This seal keeps mud and rain out of the fuse compartment of a field rover, between a flat wall with a 110 x 76 mm window, its corners rounded to 6 mm, and a flat cover of 138 x 97 mm with 8 mm corners on the same centre. Four M4 screws at ±62 mm across and ±31 mm up draw the cover down on steel spacers, 7 mm across and 2 mm thick, which set the gap. The cover is taken off now and then and the seal must stay with it; yearly need, 50.

With the gap held at 2 mm by the spacers, the seal's own thickness decides how hard it presses. I cut it from 3 mm closed-cell foam, which the screws squeeze by a third: enough to follow coated sheet, without bowing the cover. A self-adhesive back keeps it on the cover.

It fills the whole lap between window and cover edge, 14 mm wide at the sides and 10.5 mm above and below. The four holes are 7 mm, so the foam holds the spacers in place during assembly, and 3.5 mm of foam still runs past each of them toward the window. A flat sheet part like this needs only a simple cut.

CAD program (build123d, mm):

```python
"""Door gasket."""

from build123d import *

GASKET_T = 3
DOOR_SPACER, DOOR_LAP = (4.3, 7), 14
FUSE_WINDOW = (110, 76)
Z = Vector(0, 0, 1)
SIDES = (1, -1)
CUT = Mode.SUBTRACT
ON_BASE = (Align.CENTER, Align.CENTER, Align.MIN)


def facing(at, way, across=None):
    """A place whose z points along way."""
    return Location(Plane(origin=at, z_dir=way, x_dir=across))


def grid(pitch, centre=(0, 0)):
    """Two or four points, pitch apart in x and y."""
    return sorted({(centre[0] + i * pitch[0] / 2, centre[1] + j * pitch[1] / 2) for i in SIDES for j in SIDES})


def pegs(points, way, d, length, mode=Mode.ADD):
    """Cylinders that start at the points and run along way."""
    with Locations(*[facing(point, way) for point in points]):
        Cylinder(d / 2, length, align=ON_BASE, mode=mode)


def holes(points, way, d, depth):
    pegs(points, way, d, depth, CUT)


def on(z, points):
    return [(x, y, z) for x, y in points]


def rounded(plane, width, height, radius, centre=(0, 0)):
    with BuildSketch(plane) as sketch:
        with Locations(centre):
            RectangleRounded(width, height, radius)
    return sketch.sketch


DOOR_HOLES = grid((FUSE_WINDOW[0] + DOOR_LAP, FUSE_WINDOW[1] - DOOR_LAP))


def door_shape():
    return rounded(Plane.XY, FUSE_WINDOW[0] + 2 * DOOR_LAP, FUSE_WINDOW[1] + 1.5 * DOOR_LAP, 8)


with BuildPart() as gasket:
    extrude(door_shape(), GASKET_T)
    extrude(rounded(Plane.XY, *FUSE_WINDOW, 6), GASKET_T, mode=CUT)
    holes(on(0, DOOR_HOLES), Z, DOOR_SPACER[1], GASKET_T)

result = gasket.part
```
